- Carries the one-degree bearing scale of a pocket compass. The user turns it to correct for declination, and it must then stay put.
- Datum: the needle's axis, and the ledge that the ring lies on.
- Seat: 68 mm bore; the ledge runs inward to 64 mm.
- A wave spring, 67.8 mm outside and 65.8 inside, presses on its top with 6 N. It needs 0.7 mm of height under a spacer 2.7 mm above the ledge.
- The needle sweeps a radius of 25.5 mm, 1 to 1.5 mm above the ledge.
- Drive: a 10-tooth pinion, module 0.5, 25° pressure angle, 6 mm outside. Its axis is radial, 2.12 mm below the ledge, and its teeth span radii 30.4 to 32.8 mm. One turn must move the scale 30°.
- Reading error from play: about 0.1° at most.
- 1,500 a year; no press tools.

Brass leaves the needle alone, so this is 2 mm C260 sheet, laser cut and engraved, with rim and teeth milled. Two millimetres leaves the spring its 0.7 mm.

The outside is 67.9 mm. In its seat the ring can shift 0.05 mm, which at the bore is 0.05 / 28 rad = 0.1°. The 56 mm bore clears the needle by 2.5 mm and gives 0.49 mm per degree. Ticks are 0.15 mm wide and 0.3 deep, in three lengths for 1, 5 and 10°.

With ticks alone, the 36 long ones would be all alike, and the user could neither find zero nor read a bearing. So figures 1 mm high stand every 10°, from 0 to 350, between radii 31.7 and 32.7 mm, where the spring leaves them in view. Their tops point outward, and their straight strokes are as wide and as deep as the ticks. The widest figures take 2.3 mm of the 5.5 mm from one to the next. They run counterclockwise seen from above, because the case turns while the needle stands still.

Thirty degrees a turn from 10 teeth needs 120 gaps. They are V-shaped with 30° flanks, cut 1.2 mm into the underside; the pinion reaches 0.88 mm in. At radius 31.4 mm their base pitch is 1.42 mm, the same as the pinion's. The gaps end blind at about 29.3 mm, so the reading edge stays whole. Under a tick or a figure, 2 − 1.2 − 0.3 = 0.5 mm of metal remains. A small chamfer clears the seat's corner.

The model, in FreeCAD:

```python
"""Degree ring."""

from math import radians, tan

import FreeCAD as App
import Part
from FreeCAD import Vector

RING_TURN = 125
SEAT_D = 68
TICK_W, TICK_DEPTH = 0.15, 0.3
RING_D, RING_BORE, RING_T, RING_CHAMFER = SEAT_D - 0.1, 56, 2, 0.25
DEGREE_R, DEGREE_TO = RING_BORE / 2 - 0.1, {10: 31.5, 5: 30.8, 1: 30.2}
FIGURE_R, FIGURE_H, FIGURE_W, FIGURE_GAP = 31.7, 1, 0.6, 0.25  # between the long ticks and the spring
FIGURE_STROKES = {  # a is the top one, b to f follow clockwise, and g is the middle one
    "0": "abcdef", "1": "bc", "2": "abdeg", "3": "abcdg", "4": "bcfg",
    "5": "acdfg", "6": "acdefg", "7": "abc", "8": "abcdefg", "9": "abcdfg",
}
ADJUST_ANGLE = 135
RING_TEETH = 120
CROWN_FLANK = 30
CROWN_DEPTH = 1.2
CROWN_FROM = 30

ORIGIN, Z = Vector(0, 0, 0), Vector(0, 0, 1)


def ticks(values, ends, radius):
    """(angle, from, to) of each tick of a scale; the roundest values get the longest ticks."""
    return [(v, radius, next(r for step, r in ends.items() if v % step == 0)) for v in values]


DEGREE_TICKS = ticks(range(360), DEGREE_TO, DEGREE_R)


def engraving(scale, top):
    """The grooves of a scale, in a face at the height top."""
    return [
        Part.makeBox(r1 - r0, TICK_W, TICK_DEPTH, Vector(r0, -TICK_W / 2, top - TICK_DEPTH))
        .rotated(ORIGIN, Z, angle)
        for angle, r0, r1 in scale
    ]


def figures(values, top):
    """The grooves of a scale's figures, their tops outward, in a face at the height top."""
    rise, stem, left = (FIGURE_H - TICK_W) / 2, (FIGURE_H + TICK_W) / 2, FIGURE_W - TICK_W
    strokes = {  # place, up and to the left from the digit's lower right corner; then height and width
        "a": (2 * rise, 0, TICK_W, FIGURE_W),
        "b": (rise, 0, stem, TICK_W),
        "c": (0, 0, stem, TICK_W),
        "d": (0, 0, TICK_W, FIGURE_W),
        "e": (0, left, stem, TICK_W),
        "f": (rise, left, stem, TICK_W),
        "g": (rise, 0, TICK_W, FIGURE_W),
    }
    pitch = FIGURE_W + FIGURE_GAP
    return [
        Part.makeBox(h, w, TICK_DEPTH, Vector(
            FIGURE_R + x, (place - len(str(v)) / 2) * pitch + FIGURE_GAP / 2 + y, top - TICK_DEPTH))
        .rotated(ORIGIN, Z, v)
        for v in values
        for place, digit in enumerate(reversed(str(v)))
        for x, y, h, w in [strokes[s] for s in FIGURE_STROKES[digit]]
    ]


half = CROWN_DEPTH * tan(radians(CROWN_FLANK))
gap_start = Vector(CROWN_FROM, 0, 0)
gap_profile = Part.makePolygon([
    Vector(CROWN_FROM, -half, 0),
    Vector(CROWN_FROM, half, 0),
    Vector(CROWN_FROM, 0, CROWN_DEPTH),
    Vector(CROWN_FROM, -half, 0),
])
gap_end = Part.makeCone(half, 0, CROWN_DEPTH, gap_start, Z, 180).rotated(gap_start, Z, 90)
gap = (  # between two crown teeth
    Part.Face(gap_profile)
    .extrude(Vector(RING_D / 2 - CROWN_FROM + 1, 0, 0))
    .fuse(gap_end)
)
first_gap = ADJUST_ANGLE - RING_TURN
gaps = [gap.rotated(ORIGIN, Z, first_gap + i * 360 / RING_TEETH) for i in range(RING_TEETH)]

profile = Part.makePolygon([
    Vector(RING_BORE / 2, 0, 0),
    Vector(RING_D / 2 - RING_CHAMFER, 0, 0),
    Vector(RING_D / 2, 0, RING_CHAMFER * tan(radians(90 - CROWN_FLANK))),  # clears the seat's corner
    Vector(RING_D / 2, 0, RING_T),
    Vector(RING_BORE / 2, 0, RING_T),
    Vector(RING_BORE / 2, 0, 0),
])
ring = (
    Part.Face(profile)
    .revolve(ORIGIN, Z, 360)
    .rotated(ORIGIN, Z, first_gap)  # the seam falls in a gap and splits no tooth's chamfer
    .cut(gaps)
    .cut(engraving(DEGREE_TICKS, RING_T))
    .cut(figures(range(0, 360, 10), RING_T))
    .removeSplitter()
)

result = ring
Part.show(result)
```
